Sheet panels close three bays of a welded steel base, and each is held at its four corners by an M5 x 10 button-head screw. This piece gives the screw its thread. There are twelve in a machine, so 2,400 a year.

Datum: the corner where the leg's flank meets the rail, or the fixed plate that takes the rail's place at two of the tabs. The screw's axis is 18 mm from the leg and 26 mm from the rail. The panel is 1.52 mm thick, and its back lies 4.52 mm inside the leg's outer face; your piece supports it there. The panel's folded edge takes up the first 3 mm beside the rail, so stay clear of it.

A panel weighs up to 8 kg, so each screw carries about 20 N. Panels come off for service, and the frame is powder coated.

At 2,400 a year, with 20 N to carry, this should be a flat blank and nothing more. It is laser cut from 3.04 mm S235 and measures 32 x 32 mm.

One edge is left straight and square-cornered: it is welded along the leg, over the full 32 mm. The M5 hole sits 18 mm from that edge, which sets its distance from the leg without measuring. The two free corners have a 5 mm radius, as people reach past them into the open bay.

The thickness comes from the thread. 3.04 mm gives nearly four turns of M5, enough for a light panel that is taken off now and then, and a weld nut is saved. The tab ends 10 mm short of the rail, clear of the panel's folded edge. The thread is masked during coating.

The part in CadQuery (millimetres):

```python
"""Panel tab.

The origin is on the screw's axis, halfway through the thickness, not at the brief's corner.
The leg's flank is at x = -18, and the rail is 26 away along y. The two faces are alike.
"""

import cadquery as cq

SHEET_3 = 3.04
TAB = 32
TAB_HOLE = 18


def make_panel_tab():
    return (
        cq.Workplane("XY")
        .box(TAB, TAB, SHEET_3)
        .translate((TAB / 2 - TAB_HOLE, 0, 0))
        .edges("|Z and >X")
        .fillet(5)
        .cut(cq.Workplane("XY").circle(5 / 2).extrude(SHEET_3, both=True))
    )


result = make_panel_tab()
```
